- Holds the outer window in an oven's door. One sits at the glass's upper edge and one at its lower edge, so 2,400 a year.
- Glass: 455 mm wide, 4 mm thick, 1.6 kg. A silicone channel, 2 mm thick and 440 mm long, wraps each of these edges and laps 7 mm over both faces. It lies on the door's skin.
- The glass must not rattle, drop or rise when the door swings.
- Datum: the skin's inner face and the glass's edge. The window's opening begins 7.5 mm inside that edge, and nothing may show in it.
- M5 studs stand on the skin 246 mm to each side of the middle, 12 mm outside the edge. Each has a Ø6.5 flange, 1 mm high. A rod with a 14 mm hexagon foot screws down on each stud and can clamp a sheet to the skin.
- Room: 545 mm long, 15 mm above the skin.
- Dry indoor air, about 80 °C.

The two rods already clamp down on the skin, so I let them hold the window as well. A strip 516 × 30 × 1.5 mm runs along the glass, and its ends are cranked down under the rods' feet.

Its middle stands 7.4 mm above the skin. Glass and silicone measure 4 + 2 × 2 = 8 mm, which is 0.6 mm more. The strip is held down only at its ends, 474 mm apart, and is limp between them: with I = 30 × 1.5³ / 12 = 8.4 mm⁴, a spread load of 384 × 210,000 × 8.4 × 0.6 / 474³ = 4 N bows it by 0.6 mm. So it squeezes the silicone near the glass's four corners, and merely lies on it in between. Gripped at its corners, the stiff glass cannot rattle. Along most of its length the strip laps the glass by 7 mm, which stays 0.5 mm out of sight.

Friction alone should not carry the glass. Two tabs, 30 mm wide, are bent down against the padded edge. On the lower strip they bear 16 N between them; on the upper one they keep the glass from rising. They end 0.9 mm above the skin, and so cover the glass's full thickness.

The holes are Ø8, to clear the studs' flanges, so that the ends lie flat.

At 2,400 a year, laser cutting and bending need no blanking tool. Galvanised sheet needs no paint inside the door.

The model, in OpenSCAD:

```openscad
// Shield retainer. Strip that grips the shield's padded edge and seats it on two tabs, with its ends
// cranked down under the guide rods' feet; the origin is on the door's skin, at that edge

$fn = 96;
eps = 0.01;

SHIELD_W = 455;
SHIELD_H = 350;
SHIELD_T = 4;
RETAINER_L = 516;
RETAINER_W = 30;
RETAINER_T = 1.5;
RETAINER_GRIP = 0.6;
SHIELD_TAB_X = 160;  // the retainer's tabs, on which the shield stands
SHIELD_TAB_W = 30;
SHIELD_TAB_H = 8;
PAD_T = 2;
PAD_LAP = 7;
RETAINER_RISE = SHIELD_T + 2 * PAD_T - RETAINER_GRIP;
ROD_X = 246;
ROD_Z = 187;
STUD_FLANGE = [0.75, 1];  // of a weld stud: how far it stands out, and its height

knee = SHIELD_W / 2 + 1;
high = RETAINER_RISE;
half = [[knee, high], [knee + high, 0], [RETAINER_L / 2, 0]];

// Unit vector to the left of a heading.
function left(angle) = [-sin(angle), cos(angle)];

// One face of a bent sheet, at the distance s to the left of the path.
function face(path, t, r, s) =
    let (
        ways = [for (i = [0 : len(path) - 2])
            let (way = path[i + 1] - path[i]) atan2(way[1], way[0])],
        last = len(ways) - 1
    )
    [
        path[0] + s * left(ways[0]),
        for (i = [1 : 1 : last])
            let (
                a = ways[i - 1],
                turn = ways[i] - a,
                d = turn > 0 ? r + t : -r,
                centre = path[i] + (left(a) + left(ways[i])) * d / (1 + cos(turn)),
                steps = ceil(abs(turn) * $fn / 360)
            )
            for (k = [0 : steps]) centre - (d - s) * left(a + turn * k / steps),
        path[last + 1] + s * left(ways[last])
    ];

// Section of a sheet that lies to the left of the path, bent at each corner with the inside radius r.
module folded(path, t, r) {
    near = face(path, t, r, 0);
    far = face(path, t, r, t);
    polygon(concat(near, [for (i = [len(far) - 1 : -1 : 0]) far[i]]));
}

// A square flange with its bend, along x from the outside corner; it goes down from a sheet that lies towards +y.
module flange(length, height, t) {
    rotate([0, 90, 0])
        linear_extrude(length)
            folded([[0, 3 * t + eps], [0, 0], [height, 0]], t, t);
}

// Opening around a tab, with round reliefs beside its root.
module tab_opening() {
    width = SHIELD_TAB_W + 2 * RETAINER_T;
    translate([-width / 2, -RETAINER_W])
        square([width, RETAINER_W]);
    for (side = [-1, 1])
        translate([side * (SHIELD_TAB_W + RETAINER_T) / 2, 0])
            circle(RETAINER_T / 2);
}

module retainer() {
    difference() {
        translate([0, RETAINER_W - PAD_LAP, 0])
            rotate([90, 0, 0])
                linear_extrude(RETAINER_W)
                    folded(concat([for (i = [2 : -1 : 0]) [-half[i][0], half[i][1]]], half),
                           RETAINER_T, RETAINER_T);

        for (side = [-1, 1])
            translate([side * ROD_X, ROD_Z - SHIELD_H / 2, -eps])
                cylinder(r = 5 / 2 + STUD_FLANGE[0] + 0.75, h = RETAINER_T + 2 * eps);

        for (x = [-SHIELD_TAB_X, SHIELD_TAB_X])
            translate([x, PAD_T + 3 * RETAINER_T, high - eps])
                linear_extrude(RETAINER_T + 2 * eps)
                    tab_opening();
    }

    for (x = [-SHIELD_TAB_X, SHIELD_TAB_X])
        translate([x - SHIELD_TAB_W / 2, PAD_T, high + RETAINER_T])
            flange(SHIELD_TAB_W, SHIELD_TAB_H, RETAINER_T);
}

retainer();
```
